A camera drone carries its flight electronics on a thin shelf above the hub, under a round cover. Design the shelf; 20 are needed a year. Datum: centre, x right as seen from the front, y rearward; turns are as seen from above.

1. It rests on eight M3 tapped posts: four at (±19, ±39), four at radius 99.5, 22° anticlockwise of each diagonal.
2. Boxes stand in a row along y, from y = -92 to 74. The widest is 46 mm. Together they weigh about 70 g.
3. The cover's rim rests on it between radii 104.5 and 107.7. Three lugs, 16 wide and starting at radius 93, stand at 0°, 90° and 180° from the x axis. Each takes two 2.2 mm screws from below at radius 98, 4.5 mm either side of its centre.
4. Bolts with 5.5 mm heads, on the diagonals at radius 100, must lift out through it. A 2 mm hex key must reach bolts at radius 100, 14 mm clockwise of each diagonal.
5. Cables come up from below.

The load is some 70 g of boxes and a light cover, so 1.5 mm phenolic laminate is enough, and it insulates the electronics. It is routed in one setting.

The shape follows what stands on it. A bridge 48 mm wide runs along y under the row of boxes. A ring from radius 92 to 107 carries the cover's rim and the lugs. A 12 mm spoke on each side ties bridge to ring. The four windows left between them pass the cables and save mass, and their corners have a 4 mm radius to suit the cutter.

The post holes are 3.4 mm, which takes up the scatter of eight posts. On the diagonals, 6.5 mm holes let the 5.5 mm bolt heads through. Holes of 4 mm beside them admit the hex key, so the bolts below can be tightened with the shelf in place.

CAD program (OpenSCAD, mm):

```openscad
// Deck.

$fn = 96;
RIM_FN = 360;  // facets of the large circles

M3_CLEAR = 3.4;
M2_CLEAR = 2.4;
DECK_R = 107;
DECK_T = 1.5;
CORNER_R = 4;  // corners of the windows
DECK_RING_R = 92;
DECK_BRIDGE = 48;
DECK_SPOKE = 12;
DECK_INNER_POST = [19, 39];  // posts in the bridge
DECK_POST_R = 99.5;          // and beside each diagonal
DECK_POST_TURN = 22;
DECK_PEG_D = 6.5;  // the bolts on the diagonals lift out through these
DECK_KEY_D = 4;    // and the hex key passes these
ARM_ANGLES = [-135, -45, 45, 135];
CLAMP_AT = [70, 100];
CLAMP_BOLT = 14;
PEG_R = CLAMP_AT[1];
LUG_ANGLES = [0, 90, 180];
LUG_FOOT = [[98, 4.5], [98, -4.5]];

// Children placed along and across a diagonal, on all four diagonals.
module on_arms() {
    for (a = ARM_ANGLES)
        rotate(a) children();
}

module windows() {
    offset(r = CORNER_R) offset(delta = -CORNER_R)
        difference() {
            circle(r = DECK_RING_R, $fn = RIM_FN);
            square([DECK_BRIDGE, 2 * DECK_R], center = true);
            square([2 * DECK_R, DECK_SPOKE], center = true);
        }
}

module deck_posts() {
    for (sx = [-1, 1], sy = [-1, 1])
        translate([sx * DECK_INNER_POST[0], sy * DECK_INNER_POST[1]])
            circle(d = M3_CLEAR);
    on_arms()
        rotate(DECK_POST_TURN) translate([DECK_POST_R, 0])
            circle(d = M3_CLEAR);
}

module lug_screws() {
    for (a = LUG_ANGLES, p = LUG_FOOT)
        rotate(a) translate(p) circle(d = M2_CLEAR);
}

module deck() {
    linear_extrude(height = DECK_T)
        difference() {
            circle(r = DECK_R, $fn = RIM_FN);
            windows();
            deck_posts();
            on_arms() translate([PEG_R, 0]) circle(d = DECK_PEG_D);
            on_arms() translate([CLAMP_AT[1], -CLAMP_BOLT]) circle(d = DECK_KEY_D);
            lug_screws();
        }
}

deck();
```
